We need the outer tube of a motorized conveyor roller, which cartons and a flat belt run on. It must match the idlers beside it: 48.3 mm across within 0.3 mm, and 874 mm long. Measure from the cable end.

- A housing 45.4 mm across plugs each end. It has four ball pockets of 4 mm radius, 6 mm inside the tube's end, at 60° and every 90° from there.
- The drive hub, 45.34 mm across, brings 2.9 N m. Its rim has four radial 4 mm holes at 213 mm, at 10.6° and every 90° from there.
- A still motor casing, 44 mm across, lies between 17 and 203 mm and needs 0.5 mm of air.

Goods press with 350 N anywhere along the tube, which may bow 0.8 mm. It may weigh 1.85 kg. Indoors, dusty, never washed. Yearly need: 100,000.

Bow and weight pull against each other, and steel satisfies both. With a 1.5 mm wall the section has 60,400 mm⁴, so 350 N at mid-length bows it 350 × 874³ / (48 × 210,000 × 60,400) = 0.38 mm. Aluminium of the same section would bow 1.15 mm. The steel tube weighs 1.5 kg; a 2 mm wall would bring it to 2.0 kg, over the limit.

The bore is 45.3 mm. That grips the housings by 0.1 mm and the hub by 0.04 mm, and leaves 0.65 mm of air round the casing. It runs straight through, so welded tube can be sawn to length and sized with one broach, then zinc plated.

Four dimples at each end, 0.8 mm deep, sink into the housings' pockets and lock them without screws. They are punched last, with hub, casing and housings in place, because they narrow the bore to 43.7 mm. Four 4 mm holes take pins into the hub. At 2.9 N m each pin carries 2,900 / (4 × 22.65) = 32 N.

The model, in build123d:

```python
"""Tube."""

from math import cos, radians, sin
from build123d import *

TUBE_L = 874
TUBE_D = 48.3
TUBE_BORE = 45.3  # 16 gauge, sized and cleared of its weld bead
STAKE_R, STAKE_DEPTH = 4, 0.8  # the ball of the staking punch
END_STAKES, END_STAKE_AT, END_SPIN = 4, 6, 15
END_POCKET = 180 / END_STAKES  # two pockets in each jaw of the housings' mould
HUB_PINS, HUB_PIN_D, HUB_AT = 4, 4, 213
HUB_PIN_L = 8  # ISO 8740
SOCKET_SPIN = 90
SPLINE = 17
HUB_SPIN = SOCKET_SPIN + 9 * 360 / SPLINE  # 280.6°, which puts the four holes at 10.6° and every 90° from there
TUBE_ROWS = [(place, END_STAKES, END_POCKET + END_SPIN) for place in (END_STAKE_AT, TUBE_L - END_STAKE_AT)]
BASE = (Align.CENTER, Align.CENTER, Align.MIN)


def polar(radius, angle):
    return radius * cos(angle), radius * sin(angle)


def stakes(diameter, z, count, angle=0):
    """The centres of one row of stakes."""
    return [(*polar(diameter / 2 + STAKE_R - STAKE_DEPTH, radians(angle + 360 * i / count)), z) for i in range(count)]


def bead(diameter, z):
    """The room that a roller takes as it runs a bead round a tube."""
    with BuildPart() as room:
        with Locations((0, 0, z)):
            Torus(diameter / 2 + STAKE_R - STAKE_DEPTH, STAKE_R)
    return room.part


def hub_holes():
    """Radial holes through the tube and the hub's rim, at z = 0."""
    with BuildPart() as holes:
        with PolarLocations((TUBE_D - HUB_PIN_L) / 2, HUB_PINS):
            Cylinder(HUB_PIN_D / 2, HUB_PIN_L + 2, rotation=(0, 90, 0))
    return holes.part


def staked(diameter, length, rows, beads=()):
    """What lies inside one face of a tube that is staked and beaded."""
    with BuildPart() as body:
        Cylinder(diameter / 2, length, align=BASE)
        with Locations(*[centre for row in rows for centre in stakes(diameter, *row)]):
            Sphere(STAKE_R, mode=Mode.SUBTRACT)
        for z in beads:
            add(bead(diameter, z), mode=Mode.SUBTRACT)
    return body.part


with BuildPart() as tube:
    add(staked(TUBE_D, TUBE_L, TUBE_ROWS))
    add(staked(TUBE_BORE, TUBE_L, TUBE_ROWS), mode=Mode.SUBTRACT)
    with Locations(Location((0, 0, HUB_AT), HUB_SPIN)):
        add(hub_holes(), mode=Mode.SUBTRACT)

result = tube.part
```
